The block holds a ball screw's bearings at the foot of an electric cylinder. Heights count from its underside.

- Below: a lid with a recess 60 mm across and 3.5 mm deep.
- Inside: two 7203 bearings (40 mm outside, 12 mm wide each) from 12 to 36 mm. Under them a 25 × 40 × 7 shaft seal must keep their grease off a belt.
- On the bearings: a clamping ring, 60 mm across and 6 mm thick, with four M4 × 14 screws on a 50 mm circle.
- Above, at 47 mm: a barrel 88 mm square with a 75 mm bore. Four M8 screws on a 68 mm square pass through from lid to barrel.
- On one side face, left or right depending on the leg, a junction box on one M5 screw at 14 mm.

The screw pushes down or pulls up with 4.8 kN in use and 13 kN if the drive stalls. The screw must run true to the barrel. Build rate: 240 a year, for indoor use.

What matters most is that bearings and barrel share an axis. The 40 mm bearing seat and the 74.96 mm barrel spigot are therefore milled in one set-up, from 6061-T6, 88 mm square to match the barrel.

The downward push ends on a shoulder between the bearing seat and the seal seat, 7 mm thick with a 33 mm bore. At 13 kN its shear is 13,000 / (π × 40 × 7) = 15 MPa, low for this alloy.

The clamping ring sits in a 60.2 mm bore whose floor is 0.4 mm below the top of the bearings. The ring then always presses on the bearings and never on the block, even if both are slightly narrow. Its M4 holes are drilled 13 mm deep.

The lower spigot, 59.96 × 3 mm, centres the block in the lid and holds the seal in a seat 8 mm deep. Four 9 mm holes pass the long screws. Both side faces have an M5 hole, so one block suits left and right legs.

The part in OpenSCAD (millimetres):

```openscad
// Bearing block.

$fn = 192;
eps = 0.01;

LEAD_IN = 0.5;  // chamfer of bores and spigots
PILOT_PLAY = 0.04;  // off each locating spigot
SPIGOT_H = 3;
BARREL_SIDE = 88;
BARREL_R = 7;
BARREL_BORE = 75;  // the barrel's honed bore, which centres the upper spigot
TIE_CLEAR = 9;  // clearance hole for M8
TIE_GRID = 68;
BLOCK_H = 47;
BLOCK_FOOT_D = 60;
BLOCK_SPIGOT_H = 5;
BLOCK_BORE = 33;
BEARING_D = 40;
BEARING_W = 12;
BEARING_SHOULDER = 12;
RETAINER_SEAT = 60.2;
RETAINER_GAP = 0.4;  // the outer rings stand so far proud, to be clamped even when both are 0.12 under width
RETAINER_M = 4;
RETAINER_PCD = 50;
RETAINER_DRILL = 13;
SHAFT_SEAL_D = 40;
SHAFT_SEAL_SEAT = 8;
JUNCTION_UP = 14;
CLIP_M = 5;
CLIP_DRILL = 12;

top = BLOCK_H + BLOCK_SPIGOT_H;
seat_top = BEARING_SHOULDER + 2 * BEARING_W - RETAINER_GAP;
spigot = BARREL_BORE - PILOT_PLAY;
foot = BLOCK_FOOT_D - PILOT_PLAY;

module body() {
    linear_extrude(BLOCK_H)
        offset(r = BARREL_R)
            square(BARREL_SIDE - 2 * BARREL_R, center = true);
}

// The foot and the upper spigot, joined inside the block.
module spigots() {
    rotate_extrude()
        polygon([
            [0, -SPIGOT_H],
            [foot / 2 - LEAD_IN, -SPIGOT_H],
            [foot / 2, -SPIGOT_H + LEAD_IN],
            [foot / 2, BLOCK_H / 2],
            [spigot / 2, BLOCK_H / 2],
            [spigot / 2, top - LEAD_IN],
            [spigot / 2 - LEAD_IN, top],
            [0, top]
        ]);
}

// The shaft seal's seat, the shaft bore, the bearing seat and the retainer's seat.
module stepped_bore() {
    rotate_extrude()
        polygon([
            [0, -SPIGOT_H - eps],
            [SHAFT_SEAL_D / 2 + LEAD_IN, -SPIGOT_H - eps],
            [SHAFT_SEAL_D / 2 + LEAD_IN, -SPIGOT_H],
            [SHAFT_SEAL_D / 2, -SPIGOT_H + LEAD_IN],
            [SHAFT_SEAL_D / 2, SHAFT_SEAL_SEAT - SPIGOT_H],
            [BLOCK_BORE / 2, SHAFT_SEAL_SEAT - SPIGOT_H],
            [BLOCK_BORE / 2, BEARING_SHOULDER],
            [BEARING_D / 2, BEARING_SHOULDER],
            [BEARING_D / 2, seat_top - LEAD_IN],
            [BEARING_D / 2 + LEAD_IN, seat_top],
            [RETAINER_SEAT / 2, seat_top],
            [RETAINER_SEAT / 2, top - LEAD_IN],
            [RETAINER_SEAT / 2 + LEAD_IN, top],
            [RETAINER_SEAT / 2 + LEAD_IN, top + eps],
            [0, top + eps]
        ]);
}

module retainer_holes() {
    for (a = [45, 135, 225, 315])
        rotate([0, 0, a])
            translate([RETAINER_PCD / 2, 0, seat_top - RETAINER_DRILL])
                cylinder(d = RETAINER_M, h = RETAINER_DRILL + eps);
}

module tie_holes() {
    for (x = [-1, 1], y = [-1, 1])
        translate([x * TIE_GRID / 2, y * TIE_GRID / 2, -eps])
            cylinder(d = TIE_CLEAR, h = BLOCK_H + 2 * eps);
}

// both sides, for left and right legs
module junction_holes() {
    for (s = [1, -1])
        translate([0, s * BARREL_SIDE / 2, JUNCTION_UP])
            rotate([s * 90, 0, 0])
                translate([0, 0, -eps])
                    cylinder(d = CLIP_M, h = CLIP_DRILL + eps);
}

difference() {
    union() {
        body();
        spigots();
    }
    stepped_bore();
    retainer_holes();
    tie_holes();
    junction_holes();
}
```
